Two of these lie side by side in the plastic lower jaw of a piercing connector and carry current from a main to a branch. Two opposing blades face them.

- Datum: bolt axis x = 0, jaw's outer back z = 0.
- Main at x = −16: stranded conductors of 50 to 150 mm², under up to 1.7 mm of insulation.
- Branch at x = 15: 6 to 50 mm². The thinnest must not be cut through.
- The opposing jaw tilts up to 21 degrees toward the branch.
- A seal's base lies at z = 12.5, from x = −23 to 21.7; the blade must stay within that length.
- A floating steel plate has its face at z = 3.2. Keep 3 mm of plastic above it.
- Load: about 2.6 kN from the main and 2.7 kN from the branch, reacted by the jaw between x = −11 and 11.
- Current: 39 A, and 825 A for one second.
- The blade must stay in its slot during assembly, and suit aluminium strands.
- 600,000 a year.

Bending governs, not current. The main's 2.6 kN, at an arm of 10.5 mm, gives 27 N m. A middle 14.8 mm high and 3 mm thick has a modulus of 110 mm³, so it sees about 245 MPa. Hard-rolled brass yields at about 430; soft copper would bend. The narrowest section, 8.5 × 3 mm, carries only 1.5 A/mm².

Stamping suits a flat part in these numbers, with tinning for the aluminium. A 3 mm pilot hole lies near the neutral axis, where it costs little strength.

Each cable meets three teeth. The main's outer tips stand 0.7 mm above the middle one and wrap round the conductor. Gullets 3 mm deep leave room for the insulation. The branch's outer teeth end in flat lands, which meet the opposing ones before a thin conductor is severed. Pointed teeth are coined from 3 mm down to edges 1.6 to 2 mm wide.

The keel stops at z = 6.4, and 0.1 mm barbs at its ends bite into the slot.

CAD program (OpenSCAD, mm):

```openscad
// Lower blade, lying flat: x is the jaw's x, y is the jaw's z, and the thickness runs along z from 0.

$fn = 96;
eps = 0.01;

SOFT_R = 0.4;
MAIN_X = -16;
BRANCH_X = 15;
BLADE_T = 3;
BLADE_BACK = 8.4;
BLADE_SIDE = 18;
BLADE_END = 4.5;
BLADE_CHAMFER = 2.4;
BLADE_R = 0.6;
// the barbs bite into the ends of the keel's slot
KEEL_X = 12.5;
KEEL_Z = 6.4;
BARB = 0.1;
BARB_Z = 7.6;
BRIDGE = [[9.7, 19.4, 2], [5.5, 21.2, 3], [-5.5, 21.2, 3], [-11, 18.4, 2.5]];
// tip_z, pitch, rise, land, depth, slope
MAIN_TEETH = [19.9, 2.7, 0.7, 0.2, 3, 0];
BRANCH_TEETH = [21.1, 2.2, 0.8, 1.2, 2.4, 5];  // the lands of both jaws meet before a thin branch is cut
TOOTH_TIP = 0.2;
TOOTH_ANGLE = 30;
GULLET_W = 0.9;
GULLET_R = 0.5;
// the pointed teeth are coined to a short edge
TOOTH_EDGE = 1.6;
BEVEL_H = 1.5;
// for the die's pilots, on the neutral axis
PILOT_AT = [0, 13.5];
PILOT_D = 3;

// A symmetric outline from one half, as corners [x, y, radius].
function both_sides(points) = [
    each points,
    for (i = [len(points) - 1 : -1 : 0]) [-points[i][0], points[i][1], points[i][2]]
];

function unit(v) = v / norm(v);
function xy(corner) = [corner[0], corner[1]];

// The points of the arc that rounds corner p between its neighbours a and b.
function corner_arc(a, p, b, radius) =
    let (
        u = unit(a - p),
        v = unit(b - p),
        half = acos(u * v) / 2,
        inward = unit(u + v),
        centre = p + inward * radius / sin(half),
        middle = atan2(-inward[1], -inward[0]),
        sweep = sign(cross(v, u)) * (180 - 2 * half),
        steps = max(2, ceil($fn * abs(sweep) / 360))
    )
    [for (i = [0 : steps])
        let (angle = middle + sweep * (i / steps - 0.5))
        centre + radius * [cos(angle), sin(angle)]];

// A face from corners [x, y, radius].
module rounded(corners) {
    n = len(corners);
    polygon([
        for (i = [0 : n - 1])
            let (p = xy(corners[i]), radius = corners[i][2])
            each radius > 0
                ? corner_arc(xy(corners[(i + n - 1) % n]), p, xy(corners[(i + 1) % n]), radius)
                : [p]
    ]);
}

// The corners of three teeth and the two gullets between them, from right to left.
function tooth_row(x, teeth) =
    let (
        tip_z = teeth[0],
        pitch = teeth[1],
        rise = teeth[2],
        land = teeth[3],
        depth = teeth[4],
        slope = teeth[5],
        tip = TOOTH_TIP / 2,
        inner = tip + depth * tan(TOOTH_ANGLE / 2),
        outer = inner + GULLET_W
    )
    [for (c = both_sides([
            [pitch + land, rise, 0],
            [pitch, rise, 0],
            [outer, -depth, GULLET_R],
            [inner, -depth, GULLET_R],
            [tip, 0, 0]
        ]))
        [x + c[0], tip_z + c[1] - c[0] * tan(slope), c[2]]];

module blade_blank() {
    left = MAIN_X - BLADE_END;
    right = BRANCH_X + BLADE_END;
    back = both_sides([
        [-(KEEL_X - BARB), BLADE_BACK, SOFT_R],
        [-(KEEL_X + BARB), BARB_Z, 0],
        [-(KEEL_X - BARB), KEEL_Z, BLADE_R]
    ]);
    rounded([
        [left, BLADE_SIDE, BLADE_R],
        [left, BLADE_BACK + BLADE_CHAMFER, BLADE_R],
        [left + BLADE_CHAMFER, BLADE_BACK, BLADE_R],
        each back,
        [right - BLADE_CHAMFER, BLADE_BACK, BLADE_R],
        [right, BLADE_BACK + BLADE_CHAMFER, BLADE_R],
        [right, BLADE_SIDE, BLADE_R],
        each tooth_row(BRANCH_X, BRANCH_TEETH),
        each BRIDGE,
        each tooth_row(MAIN_X, MAIN_TEETH)
    ]);
}

// What the coining takes from the lower face of the pointed teeth.
module tooth_bevel(x, half, tip, height) {
    side = (BLADE_T - TOOTH_EDGE) / 2;
    translate([x, 0, 0])
        rotate([90, 0, 90])
            linear_extrude(2 * half, center = true)
                polygon([
                    [tip - height - eps * height / side, -eps],
                    [tip + height, -eps],
                    [tip + height, 2 * side]
                ]);
}

module tooth_bevels() {
    rise = MAIN_TEETH[2];
    tooth_bevel(MAIN_X, BLADE_END, MAIN_TEETH[0] + rise, BEVEL_H + rise);
    tooth_bevel(BRANCH_X, BRANCH_TEETH[1] / 2, BRANCH_TEETH[0], BEVEL_H);
}

difference() {
    linear_extrude(BLADE_T)
        difference() {
            blade_blank();
            translate(PILOT_AT) circle(d = PILOT_D);
        }
    tooth_bevels();
    translate([0, 0, BLADE_T]) mirror([0, 0, 1]) tooth_bevels();
}
```
